Where the tether enters a pipe crawler's plug, this sleeve joins the plug to a flexible bend guard. The plug ends in a split tang, 24 mm high, 16 thick and 20 long, standing on a shoulder that is the zero for lengths, with 1.6 mm radii at its root above and below; one M4 cap screw crosses the tang from the left, 6.5 mm from the shoulder and 7.5 below its axis, into a thread in the far half. The guard is an open wire coil, 20 mm outside and 16 inside, over a 16 mm hose that starts at the tang's end, both potted in place. The tether's own pull goes through the tang, but hauling at 1 kN round a 30° corner presses sideways on the guard's root with about 520 N. It is dragged through sewage and grit, and we need 200 a year.

The tang is in two halves, so a closed ring round it does two jobs: it carries the guard and keeps the halves from spreading. I turn it from 6061-T6, bored from both ends.

The front bore is 29 mm, which just passes the tang's 28.8 mm diagonal, and 21 mm deep. The rear bore is 20.2 mm and takes 18 mm of the coil, long enough for the potting to grip. A 16.2 mm passage between them lets the hose through to the tang and leaves a 2 mm step for the coil to rest on.

With 38 mm outside, the wall is 4.5 mm over the tang. The side load 25 mm further out bends that section at only 520 × 25 / 3560 = 4 MPa. The thickness is there for the counterbore, which leaves about 1 mm of metal under the screw's head at the thinnest place. The outer edges are chamfered so they don't catch on pipe joints. A cap head on the screw still would: it is 4 mm high and sits 7.5 mm off the axis, so its far edge stands almost 3 mm outside the sleeve's round, and the wall has no depth left to sink it. I therefore ask the plug's designer to make that screw an M4 button head of the same length, 7.6 mm across and 2.2 high, which fits the 8 mm counterbore and leaves only a rounded half millimetre proud. The model below draws only the sleeve, without any screw.

The part in FreeCAD (millimetres):

```python
"""Tether sleeve. Z runs rearward from the plug's shoulder, X is up and Y left."""

import FreeCAD as App
import Part
from FreeCAD import Vector

CLEAR = {2: 2.4, 2.5: 2.9, 3: 3.4, 4: 4.5, 5: 5.5, 8: 9}
CLAMP_X = -56
TANG_X = -76
SLEEVE_SCREW = (-62.5, -7.5)
SLEEVE_D = 38
SLEEVE_L = 46
SPRING_SEAT = 28
SPRING_D = 20
SPRING_WIRE = 2
LINER_Z = CLAMP_X - TANG_X


def turned(profile):
    """Revolves (radius, z) about Z; a third number chamfers that corner."""
    points = []
    for k, (r, z, *edge) in enumerate(profile):
        corner = Vector(r, 0, z)
        if edge:
            for end in (profile[k - 1], profile[(k + 1) % len(profile)]):
                way = Vector(end[0], 0, end[1]) - corner
                way.normalize()
                points.append(corner + way * edge[0])
        else:
            points.append(corner)
    face = Part.Face(Part.makePolygon(points + points[:1]))
    return face.revolve(Vector(0, 0, 0), Vector(0, 0, 1), 360)


def drill(shape, point, d, face, end):
    """A hole along Y at (x, z), from face to end."""
    x, z = point
    return shape.cut(Part.makeCylinder(d / 2, face - end, Vector(x, end, z), Vector(0, 1, 0)))


r, tang, grip = SLEEVE_D / 2, LINER_Z + 1, SPRING_D / 2 + 0.1
sleeve = turned([(14.5, 0, 1.7), (r, 0, 1), (r, SLEEVE_L, 2), (grip, SLEEVE_L, 1), (grip, SPRING_SEAT),
                 (grip - SPRING_WIRE, SPRING_SEAT), (grip - SPRING_WIRE, tang), (14.5, tang)])
hole = (SLEEVE_SCREW[1], CLAMP_X - SLEEVE_SCREW[0])
sleeve = drill(sleeve, hole, CLEAR[4], r, 0)
sleeve = drill(sleeve, hole, 8, r, 15)  # for an M4 button head; a cap head would stand out and catch

result = sleeve.removeSplitter()
Part.show(result)
```
